Sheets like this one stack up into the four toothed iron cores of a stepper motor's rotor. Datum: shaft axis, keyway on X.

Requirements:
- 2,880,000 a year, handled as whole cores and not as loose sheets.
- Each core has 36 of these sheets. A separate end sheet, with 3 mm holes right through in place of pegs, takes the last pegs, so that one core parts from the next.
- Stator bore 48 mm, with teeth 1.2 mm wide at a pitch of 7.2°; the air gap is 0.08 mm.
- 50 teeth on the rotor.
- Shaft 17.97 mm across. One keyway, 5 mm wide with its floor 7.65 mm from the axis, serves all four cores.
- Ring magnets, 45 mm outside, lie between cores. The two cores beside a magnet must stand half a tooth pitch, 3.6°, apart, and one die must make both.
- The assembler must see which way up a core lies.
- The rotor gives 8 N m, about 0.05 N m a sheet; flux pulsates at up to 833 Hz.

The hard requirement is two tooth positions from one die and one keyway. The tooth gaps start a quarter pitch, 1.8°, off the tab's line. Turn a core over and they lie 1.8° to the other side, which is the half pitch of 3.6°. A 2.5 mm hole at 90° to the tab changes sides with it and shows which way up the core is.

Steel DC01 of 0.46 mm is stamped. The same die half-shears four pegs, 0.25 mm high and 3.02 across, that press into the 3.0 mm sockets of the next sheet, so cores leave the press as packs.

The die stamps the rim 48.0 mm across. Once the cores are bonded to the shaft, it is ground to 47.84 mm for the air gap, which takes off 0.08 mm a side. A sheet stamped at the finished size would have no stock for that: truing up the bond's 0.015 mm of eccentricity alone would widen the air gap by almost a fifth. The end sheet is ground along with these, so its designer is asked for the same 48.0 mm rim. Gaps 1.8 mm wide and, once ground, 1.3 deep leave 1.2 mm teeth, and their roots stay just outside the 45 mm magnets. The bore is 18 mm, with room for a bond. The tab is 4.95 mm wide and stops 0.15 mm short of the keyway's floor.

The part in CadQuery (millimetres):

```python
"""Rotor sheet. Four half-sheared pegs lock it into the next sheet."""

from math import cos, radians, sin
import cadquery as cq

KEY_W = 5
EDGE = 0.3
SHEET_T = 0.46
BORE, AIR_GAP = 48, 0.08
ROTOR_TEETH, GAP_W, GAP_DEPTH = 50, 1.8, 1.3
TOOTH_PITCH = 360 / ROTOR_TEETH
ROTOR_D = BORE - 2 * AIR_GAP  # as ground on the shaft
GRIND_STOCK = 0.08  # a side, on the rim only; the gaps' roots are stamped to size
SEAT_D = 18
SEAT_KEYWAY = 7.65
TAB_PLAY = 0.05
INTERLOCK_R, INTERLOCK_D, INTERLOCK_H, INTERLOCK_GRIP, MARK_D = 16, 3, 0.25, 0.02, 2.5


def turned(point, angle):
    """A point of the XY plane, turned about the axis."""
    a = radians(angle)
    return point[0] * cos(a) - point[1] * sin(a), point[0] * sin(a) + point[1] * cos(a)


def fourfold(point):
    return [turned(point, 90 * k) for k in range(4)]


INTERLOCKS, MARK_AT = fourfold(turned((INTERLOCK_R, 0), 45)), (0, INTERLOCK_R)
ROTOR_GAP_ANGLES = [TOOTH_PITCH * (k + 0.25) for k in range(ROTOR_TEETH)]


def rotor_bore():
    """With the tab that drives the shaft by its long keyway."""
    tab = (
        cq.Workplane("XY")
        .box(KEY_W, KEY_W - TAB_PLAY, 4 * SHEET_T)
        .edges("|Z")
        .fillet(EDGE)
        .translate((SEAT_KEYWAY + 3 * TAB_PLAY + KEY_W / 2, 0, 0))
    )
    return cq.Workplane("XY").circle(SEAT_D / 2).extrude(SHEET_T, both=True).cut(tab)


def rotor_outline():
    """With a hole off the tab's line, which shows which way up a core lies."""
    gaps = (
        cq.Workplane("XY")
        .polarArray(ROTOR_D / 2, ROTOR_GAP_ANGLES[0], 360, ROTOR_TEETH)
        .slot2D(2 * GAP_DEPTH, GAP_W)
        .extrude(SHEET_T, both=True)
    )
    mark = cq.Workplane("XY").center(*MARK_AT).circle(MARK_D / 2).extrude(SHEET_T, both=True)
    return (
        cq.Workplane("XY")
        .circle(ROTOR_D / 2 + GRIND_STOCK)
        .extrude(SHEET_T / 2, both=True)
        .cut(gaps)
        .cut(rotor_bore())
        .cut(mark)
    )


pegs = (
    cq.Workplane("XY", origin=(0, 0, SHEET_T / 2))
    .pushPoints(INTERLOCKS)
    .circle((INTERLOCK_D + INTERLOCK_GRIP) / 2)
    .extrude(INTERLOCK_H)
)
recesses = (
    cq.Workplane("XY", origin=(0, 0, -SHEET_T / 2))
    .pushPoints(INTERLOCKS)
    .circle(INTERLOCK_D / 2)
    .extrude(INTERLOCK_H)
)
sheet = rotor_outline().union(pegs).cut(recesses)

result = sheet
```
